A small camera hangs beside the last joint of a robot arm, and this part carries it. It seats on a flat on the joint's 90 mm round housing, 44 mm from the joint's axis; the camera's axis runs parallel to the flat, 27 mm out. Down from the housing's top edge, the flat has M4 threads at 12 and 34 mm, a 9 mm wire hole at 23 mm, and two 3 mm dowels 6.5 mm to either side of the middle, at 15 and 31 mm. O-rings sunk in the flat seal the wire hole and both threads. The camera's board hangs on four M3 spacers, 22.5 mm from its axis at 45° to the flat, starting 47.4 mm down. A round cover, 54 mm inside but with a flat back 24.5 mm from the camera's axis, slips on from below, starting about 40 mm down, with a foam gasket above it. Two sealed M8 × 0.75 push buttons face sideways. The camera weighs 28 g, but the head gets knocked. IP54; 1,000 a year.

Knocks and a camera that must keep its aim call for metal. The head is turned from 6061 bar, then milled round its neck, where it meets the housing.

It is 58 mm in diameter, with an 8 mm rounding on top that glances off obstacles. A 36 mm wide neck blends into the housing. Below, a 53.4 mm spigot, with a flat 24.2 mm from the axis for the cover's back, enters the cover and holds the four M3 threads. The inside is bored to 38 mm for wires and buttons, under a 4 mm roof.

Two long M4 screws pass right through from the outer side, their heads sunk 5.5 mm, where seals fit beneath them. One dowel has a round hole and the other a slot that points at it, so the pair fixes the angle without fighting over its pitch. The slot's straight flanks are 2.5 mm long, enough to finish and to measure.

The buttons stand one above the other on a flat, sunk panel, 18 mm wide.

The model, in build123d:

```python
"""Camera head. Z runs up the camera's axis, from the level of the housing's top edge. The housing's flat lies at X = -27."""

import functools
import math
from collections import namedtuple
from dataclasses import dataclass
from build123d import *

PITCH = {2: 0.4, 2.5: 0.45, 3: 0.5, 4: 0.7, 5: 0.8, 6: 1, 8: 1.25, 10: 1.5}
CLEARANCE = {2.5: 2.9, 3: 3.4, 4: 4.5, 5: 5.5, 6: 6.6, 8: 9, 10: 11}
COUNTERBORE = {3: 6, 4: 7.5, 5: 9, 6: 10.5}
LEAD_IN = 0.4
Screws = namedtuple("Screws", "m length count radius z")  # radius and z of the face under the head
Dowels = namedtuple("Dowels", "d length radius angle")  # a pair, opposite each other
Snap = namedtuple("Snap", "groove edge thick")  # a snap ring without lugs: radius of its groove and of its free edge
DOWEL_PLAY = 0.03
SLOT_PLAY, DOWEL_SLOT = 0.07, 0.8  # a slot is so much wider than its dowel, and so much longer than it is wide
CLOCK_PIN = 3
CLOCK_DEPTH = 4


@dataclass(frozen=True)
class Rear:
    """Brake, encoders and boards behind the motor. Shoulder and elbow share one size."""
    name: str
    shaft: float  # radius of the motor shaft's rear end
    tube: float  # outer radius of the through tube
    post_r: float
    posts: tuple  # angles of the carrier's legs from the branch
    stand_r: float
    stands: tuple  # angles of the encoder board's standoffs
    solenoid: float  # angle of the solenoid
    loop: float  # angle of the notch for the encoder lead
    flat: float  # the boards end here, at the cable way
    plug_way: float  # and here, where a plug passes
    bundle: float  # diameter of the bus
    tail: tuple  # number and outer radius of the bearing on the through tube
    pad: tuple  # x, y, width and length of the gap pad under the drive board
    circlip: tuple  # DIN 471: thickness, groove radius, height of the lugs
    stepped: tuple  # angles of the legs that are cut back under a socket's pins

    rim = property(lambda rear: rear.post_r + 3.5)
    journal = property(lambda rear: rear.tube - 0.5)
    bore = property(lambda rear: rear.tube - TUBE_WALL)


@dataclass(frozen=True)
class Module:
    """A joint of the arm. The camera head needs only r, the radius of its housing."""
    name: str
    rear: Rear
    r: float
    length: float
    branch_x: float
    branch_z: float
    blend: float
    parting: tuple  # height of the housing's rim at the back, the sides and the branch
    cap_rim: tuple
    cap_edge: float
    ring: float  # bright part of the seam ring
    collar: float  # its whole height
    spigot: float
    flange_seat: float
    slot_play: float  # the seam ring's slots are so much wider than their dowels
    pocket: float  # width of the pocket round a radial screw; the screw draws its wall onto the flange
    seam: Screws
    radial: Screws
    output: Screws
    gear: Screws
    dowels: Dowels
    size: int
    ratio: int
    gear_r: float
    gear_length: float
    spline_r: float
    spline_width: float
    seal_width: float
    plate: float
    bearing: tuple  # number, bore radius, outer radius
    shaft_ring: Snap
    bore_ring: Snap
    stator_r: float
    rotor_r: float
    stack: float
    winding: float
    floor: float  # the brake stands on it
    lead: tuple  # x and y of the hole in the floor for the motor's leads, and its diameter
    rated: float
    peak: float
    speed: float
    slip: float  # N m at which the brake slips: through the gear twice what weight and payload ask, and under the gear's limit for a sudden stop
    wave_strip: float  # wave springs of this thickness give it

    mouth = property(lambda j: j.collar + 0.5)
    flange_top = property(lambda j: j.collar + 1)
    gear_top = property(lambda j: j.flange_top + j.gear_length)
    plate_top = property(lambda j: j.gear_top + j.plate)
    stack_foot = property(lambda j: j.plate_top + 1 + j.winding)
    stack_top = property(lambda j: j.stack_foot + j.stack)
    stator_top = property(lambda j: j.stack_top + j.winding)
    upper_bearing = property(lambda j: j.plate_top - 1.5 - BEARING_WIDTH)
    bearing_top = property(lambda j: j.upper_bearing + BEARING_WIDTH)
    lower_bearing = property(lambda j: j.flange_top - BEARING_WIDTH)
    pitch_r = property(lambda j: round(j.size * 1.27, 1))
    room = property(lambda j: j.r - HOUSING_WALL)
    own_posts = property(lambda j: j.room > j.rear.rim + 10)
    cap_m = property(lambda j: 4 if j.own_posts else 3)
    cap_post_r = property(lambda j: j.room - 4.5 if j.own_posts else j.rear.post_r)
    cap_post = property(lambda j: 70 if j.own_posts else 20 if j.rear is HEAVY else 10)
    cap_seat = property(lambda j: j.floor + j.cap_post + (0 if j.own_posts else DRIVE_Z + BOARD))
    bundle = property(lambda j: (HEAVY if j.own_posts else LIGHT).bundle)  # in the through tube: the bus thins at the elbow
    flange_seal = property(lambda j: round(j.pitch_r + 2))
    plate_seal = property(lambda j: j.gear.radius - j.gear.m - 1)


HOUSING_WALL = 4
BEARING_WIDTH = 7
HEAVY = Rear("Heavy", shaft=16, tube=13, post_r=51, posts=(45, 135, 225, 315), stand_r=38, stands=(20, 160, 245), solenoid=90, loop=270, flat=42, plug_way=40.5, bundle=4.8,
             tail=(6705, 16), pad=(-19.3, 2, 8, 60), circlip=(1.5, 15.15, 5.2), stepped=(45,))
LIGHT = Rear("Light", shaft=11, tube=8, post_r=37, posts=(60, 180, 300), stand_r=31.5, stands=(30, 215, 330), solenoid=120, loop=250, flat=31, plug_way=29.5, bundle=3.4,
             tail=(6702, 10.5), pad=(2, 19.5, 12, 14), circlip=(1.2, 10.5, 4.2), stepped=(60,))
SMALL = Module("Small", LIGHT, r=45, length=116, branch_x=48, branch_z=58, blend=2, parting=(57, 87, 106), cap_rim=(69, 93, 108), cap_edge=7,
               ring=3, collar=10, spigot=33, flange_seat=1.5, rated=39, peak=54, speed=180,
               seam=Screws(3, 12, 8, 39.5, 6.5), radial=Screws(4, 8, 8, 35, 6.6), output=Screws(3, 16, 16, 27, 5.5), gear=Screws(3, 25, 12, 37, 21),
               dowels=Dowels(3, 10, 30, 22.5), size=17, ratio=100, gear_r=40, gear_length=26.5, spline_r=30, spline_width=6.5, seal_width=4, plate=3.5, bearing=(6805, 12.5, 18.5),
               stator_r=30, rotor_r=18, stack=14, winding=3.5, floor=67, lead=(24, 5, 5.5), slip=0.65, wave_strip=0.2,
               slot_play=SLOT_PLAY, pocket=15, shaft_ring=Snap(12.1, 13.85, 1.2), bore_ring=Snap(19.1, 16.8, 1.5))
BOARD = 1.6
DRIVE_Z = 31.5
TUBE_WALL = 1.5
CAMERA_X = 71
CAMERA_R = 29
CAMERA_FLAT = 27
CAMERA_TOP = -1
CAMERA_DOME = 8
CAMERA_SEAM = -39
BEZEL_Z = -99
CAMERA_BORE, CAMERA_WALL, CAMERA_POST_R, CAMERA_POST, CAMERA_SCREWS, CAMERA_WAY = 19, 2, 22.5, 25, (-12, -34), -23
CAMERA_FOOT, CAMERA_POSTS = BEZEL_Z + 2 * CAMERA_POST + BOARD, (45, 135, 225, 315)
SPIGOT_FLAT = 24.2
BUTTONS_Z, PANEL, PANEL_FOOT, PANEL_CORNER = (-9.5, -23.5), 18, -35, 5  # the buttons stand on a sunk panel that runs out over the dome
NECK = 36
NECK_BLEND = 5.5
CAMERA_HOLE = 9
CAMERA_PINS_AT = ((6.5, -15), (-6.5, -31))
CAMERA_SLOT = 2.5  # the straight flanks of the camera head's dowel slot, long enough to finish and to probe
SCREW_SUNK = 5.5
Bore = namedtuple("Bore", "at d depth thread thread_depth pitch seat seat_depth sink reamed slot", defaults=(0, 0, 0, 0, 0, 0, False, 0))
FLIP = Rot(180, 0, 0)


def tapped(places, m, length, pitch=0):
    """Tapped holes; each place has its Z out of the metal."""
    pitch = pitch or PITCH[m]
    return [Bore(at, round(m - pitch + 0.001, 2 if m < 3 else 1), length + 1.6 * pitch, m, length, pitch) for at in places]


def clear(places, m, depth, sunk=0, cone=False):
    """Clearance holes, counterbored by sunk or countersunk."""
    return [Bore(at, CLEARANCE[m], depth, seat=COUNTERBORE[m] if sunk else 0, seat_depth=sunk, sink=2.24 * m * cone) for at in places]


def reamed(places, d, depth):
    return [Bore(at, d, depth, reamed=True) for at in places]


def slotted(places, d, depth, flank=DOWEL_SLOT, play=SLOT_PLAY):
    """Milled slots for dowels, along each place's X. They hold a pin across that way only, so that the pitch of a pair need not agree with theirs."""
    return [Bore(at, d + play, depth, slot=flank) for at in places]


def hole_and_slot(places, d, depth, flank=DOWEL_SLOT):
    """For two dowels that locate a piece without a pilot. The slot points at the hole."""
    first, second = places
    toward = Plane(second.position, x_dir=first.position - second.position, z_dir=Plane(second).z_dir)
    return reamed([first], d + DOWEL_PLAY, depth) + slotted([toward.location], d, depth, flank)


def around(angles, radius, z):
    return [Rot(0, 0, angle) * Pos(radius, 0, z) for angle in angles]


def outward(angles, radius, z):
    return [at * Rot(0, 90, 0) for at in around(angles, radius, z)]


def chamfered(points):
    """A half section (r, z) or (r, z, chamfer), with its chamfers cut."""
    out = []
    for k, point in enumerate(points):
        here = Vector(*point[:2])
        sides = [Vector(*points[(k + way) % len(points)][:2]) for way in (-1, 1)]
        out += [here + (side - here).normalized() * point[2] for side in sides] if len(point) > 2 else [here]
    return [(p.X, p.Y) for k, p in enumerate(out) if (p - out[k - 1]).length > 1e-6]


def half_section(points):
    with BuildSketch(Plane.XZ) as sketch:
        Polygon(*chamfered(points), align=None)
    return sketch.sketch


def turned(*points, mode=Mode.ADD):
    return revolve(half_section(points), Axis.Z, mode=mode)


def ring(inner, outer, z0, z1, mode=Mode.ADD):
    return turned((inner, z0), (outer, z0), (outer, z1), (inner, z1), mode=mode)


@functools.cache
def bore_shape(bore):
    if bore.slot:
        with BuildPart() as cutter:
            with BuildSketch():
                SlotCenterToCenter(bore.slot, bore.d)
            extrude(amount=-bore.depth)
        return cutter.part.solid()
    r = bore.d / 2
    mouth, step = max((bore.thread / 2, bore.thread_depth), (bore.seat / 2, bore.seat_depth))
    points = [(0, -bore.depth - r * math.tan(math.radians(20))), (r, -bore.depth)]
    if bore.thread and bore.seat:
        points += [(r, -bore.thread_depth), (bore.thread / 2, -bore.thread_depth), (bore.thread / 2, -step), (mouth, -step), (mouth, 0)]
    elif mouth:
        points += [(r, -step), (mouth, -step), (mouth, 0)]
    else:
        points += [(r, r - bore.sink / 2), (bore.sink / 2, 0)] if bore.sink else [(r, 0)]
    with BuildPart() as cutter:
        turned(*points, (0, 0))
    return cutter.part.solid()


def drill(bores):
    add([bore.at * bore_shape(bore._replace(at=None)) for bore in bores], mode=Mode.SUBTRACT)


def camera_pins(x):
    """The two dowels in the camera's seat, with Z toward the camera."""
    return [Pos(x, y, z) * Rot(0, 90, 0) for y, z in CAMERA_PINS_AT]


def camera_screws(x, angle=0):
    return [at for z in CAMERA_SCREWS for at in outward([angle], x, z)]


def camera_posts(z):
    return around(CAMERA_POSTS, CAMERA_POST_R, z)


def camera_head_holes():
    return [*tapped([at * FLIP for at in camera_posts(CAMERA_FOOT)], 3, 6), Bore(outward([180], CAMERA_FLAT, CAMERA_WAY)[0], CAMERA_HOLE, 10),
            *hole_and_slot([at * FLIP for at in camera_pins(-CAMERA_FLAT)], CLOCK_PIN, CLOCK_DEPTH + 0.5, CAMERA_SLOT),
            *clear(camera_screws(CAMERA_R), 4, 11, SCREW_SUNK), *clear(camera_screws(CAMERA_FLAT, 180), 4, 9),
            *tapped([at for z in BUTTONS_Z for at in outward([270], CAMERA_FLAT, z)], 8, 10, 0.75)]


def camera_outline():
    """The head, and its neck that blends into the end housing."""
    with BuildSketch(mode=Mode.PRIVATE) as housing:
        with Locations((-CAMERA_X, 0)):
            Circle(SMALL.r + 0.2)
        split(bisect_by=Plane.YZ.offset(-CAMERA_FLAT), keep=Keep.BOTTOM)
    with BuildSketch() as outline:
        Circle(CAMERA_R)
        Rectangle(CAMERA_X / 2, NECK, align=(Align.MAX, Align.CENTER))
        fillet(outline.vertices().group_by(Axis.X)[1], NECK_BLEND)
        add(housing.sketch, mode=Mode.SUBTRACT)
    return outline.sketch


spigot = CAMERA_R - CAMERA_WALL - 0.3
with BuildPart() as head:
    ring(0, CAMERA_R, CAMERA_SEAM, CAMERA_TOP)
    fillet(head.edges().sort_by(Axis.Z)[-1], CAMERA_DOME)
    turned((0, CAMERA_SEAM), (spigot, CAMERA_SEAM), (spigot, CAMERA_FOOT, LEAD_IN), (0, CAMERA_FOOT))
    with Locations((-CAMERA_FLAT, 0, 0)):
        Box(10, 40, 100, align=(Align.MAX, Align.CENTER, Align.MAX), mode=Mode.SUBTRACT)
    extrude(Pos(0, 0, CAMERA_SEAM) * camera_outline(), CAMERA_TOP - CAMERA_DOME - CAMERA_SEAM, dir=(0, 0, 1))
    ring(0, CAMERA_BORE, CAMERA_FOOT, CAMERA_TOP - 4, Mode.SUBTRACT)
    with Locations((-SPIGOT_FLAT, 0, CAMERA_SEAM)):
        Box(10, 40, 20, align=(Align.MAX, Align.CENTER, Align.MAX), mode=Mode.SUBTRACT)
    with BuildSketch(Plane.XZ.offset(CAMERA_FLAT)):
        RectangleRounded(PANEL, -2 * PANEL_FOOT, PANEL_CORNER)
    extrude(amount=5, mode=Mode.SUBTRACT)
    drill(camera_head_holes())

result = head.part
```
